- Holds a magnetic angle sensor in front of the magnet on a steering shaft's end.
- Datum: shaft axis, y up; heights from the fixed mounting plate, which is square to the shaft.
- Magnet's face at height 62. Sensor: 32 × 20 × 8, gap to the magnet 2. On its back are a centring spigot of 7.98 and two M3 threads 24 apart.
- Plate: M4 threads at (±9, 84) and two 4 mm dowels at (±26, 84), standing out 4.
- The sensor must stay within 0.3 of the shaft's axis, also after it has been taken off and refitted.
- A cable leaves the shaft's end downwards and sweeps 90° to each side. A spring arm reaches up to y = 66 at heights 14 to 20 within 17 of the middle, and up to 77 further out on one side.
- Load: the sensor's 9 g and a tug on its lead. Dry interior.
- 100 needed a year.

The cable sweeps the space below and beside the shaft, so the bridge comes from above. It is a Z of 2 mm galvanised sheet: a foot on the plate, a leg at y = 68 just beyond the spring arm, and a shelf at height 72 that reaches down past the axis. The sensor hangs on the shelf's inner side, which leaves the 2 mm gap. Leg and shelf are 34 mm wide.

Folds scatter by more than the sensor allows. So the blank is laser cut and folded first, and only then are the 8 mm spigot hole, the sensor's two 3.4 mm screw holes, the dowel hole and the slot made in one jig. Laser cut with the blank, the screw holes would be off by the folds' scatter, and they give an M3 screw only 0.2 to each side. Sideways the bends' error drops out. In height it stays: a bend that is 1° off moves the shelf by 68 × sin 1° = 1.2 mm at the axis, out of a gap of 2. So the shelf is checked in the jig and set to height 72 ± 0.5 at the axis before the holes are made.

One dowel sits in a round 4.05 mm hole and locates. The other sits in a slot, 5 × 4.05 mm, that points at the first. It only stops the bridge from turning, so the dowels' distance needn't be exact. The screws have 4.5 mm holes and merely clamp. After a refit the sensor comes back to the same place.

CAD program (CadQuery, mm):

```python
"""Sensor bridge. Holds the angle sensor over the magnet, which it never touches. The seats for the dowels and the holes for spigot and sensor screws are made in one jig after folding"""

import cadquery as cq

SHEET = 1.5
PLATE = 3
SLAB = 6
CLEAR = {2.5: 2.9, 3: 3.4, 4: 4.5, 5: 5.5, 6: 6.6, 8: 9}  # ISO 273 clearance holes
FRONT = -120
RECESS = 10
PANEL_Y = FRONT + RECESS
PANEL_BACK = PANEL_Y + SHEET
FLOAT, NIP = 1.1, 0.1  # room ahead of the front bearing; how far the rear one stands out for the mounting plate to clamp it
HOUSING_L = 58
HOUSING_LIP = 2
SPIGOT_L = 2.5
HOUSING_Y = PANEL_BACK + PLATE - SPIGOT_L
FRONT_BEARING_Y, PLATE_Y = HOUSING_Y + HOUSING_LIP + FLOAT, HOUSING_Y + HOUSING_L + NIP
SPACER_L = 13
HUB_L = 70
CUP_L = 48
HUB_Y = FRONT_BEARING_Y - SPACER_L - HUB_L
COLLAR_L = 4
TAIL_L = 12
SHAFT_Y = HUB_Y + CUP_L - COLLAR_L
LEVER_Y = PLATE_Y + SPACER_L
FLATS_FROM = round(LEVER_Y - SHAFT_Y - 1, 1)
SEAT_END = FLATS_FROM + SLAB
THREAD_END = SEAT_END + 15
SHAFT_L = THREAD_END + TAIL_L
GUIDE_L = 23
SENSOR_GAP = 2
ANGLE_SENSOR = (32, 20, 8)
ANGLE_PITCH = 24
GUIDE_Y = SHAFT_Y + SHAFT_L
BRIDGE_Y = GUIDE_Y + GUIDE_L + SENSOR_GAP + ANGLE_SENSOR[2]
BRIDGE_T, BRIDGE_W, BRIDGE_RISE, BRIDGE_FOOT, BRIDGE_FOOT_Y = 2, 34, 68, (68, 16), 84
DOWEL_SLIP = 4.05
SENSOR_PILOT = 8
DOWEL_SLOT_L = 5
BRIDGE_SCREWS, BRIDGE_DOWELS = ([(-x, BRIDGE_FOOT_Y), (x, BRIDGE_FOOT_Y)] for x in (9, 26))


def holes(z, d, places):
    """Cutters for round holes through the sheet whose underside is at z."""
    return cq.Workplane("XY", origin=(0, 0, z)).pushPoints(places).circle(d / 2).extrude(BRIDGE_T)


def dowel_seats(places):
    """A round hole that locates, and a slot that only clocks"""
    hole, slot = places
    seats = holes(0, DOWEL_SLIP, [hole])
    return seats.union(cq.Workplane("XY").center(*slot).slot2D(DOWEL_SLOT_L, DOWEL_SLIP).extrude(BRIDGE_T))


BRIDGE_REACH = BRIDGE_Y - PLATE_Y - SLAB


def bridge_blank():
    """The folded strip with its foot; bends have an inside radius of one thickness."""
    t, inner, outer = BRIDGE_T, BRIDGE_T, 2 * BRIDGE_T
    end = -ANGLE_SENSOR[1] / 2
    strip = (
        cq.Workplane("YZ")
        .moveTo(end, BRIDGE_REACH)
        .lineTo(BRIDGE_RISE - inner, BRIDGE_REACH)
        .tangentArcPoint((inner, -inner))
        .lineTo(BRIDGE_RISE, outer)
        .tangentArcPoint((outer, -outer))
        .lineTo(BRIDGE_FOOT_Y, 0)
        .lineTo(BRIDGE_FOOT_Y, t)
        .lineTo(BRIDGE_RISE + t + inner, t)
        .tangentArcPoint((-inner, inner))
        .lineTo(BRIDGE_RISE + t, BRIDGE_REACH + t - outer)
        .tangentArcPoint((-outer, outer))
        .lineTo(end, BRIDGE_REACH + t)
        .close()
        .extrude(BRIDGE_W / 2, both=True)
    )
    foot = (
        cq.Workplane("XY", origin=(0, BRIDGE_FOOT_Y, 0))
        .box(*BRIDGE_FOOT, BRIDGE_T, centered=(True, True, False))
        .edges("|Z")
        .fillet(4)
    )
    return (
        strip.union(foot)
        .cut(holes(0, CLEAR[4], BRIDGE_SCREWS))
        .cut(holes(BRIDGE_REACH, CLEAR[3], [(-ANGLE_PITCH / 2, 0), (ANGLE_PITCH / 2, 0)]))  # drilled in the jig, after folding
    )


result = (
    bridge_blank()
    .cut(dowel_seats(BRIDGE_DOWELS))
    .cut(holes(BRIDGE_REACH, SENSOR_PILOT, [(0, 0)]))
)
```
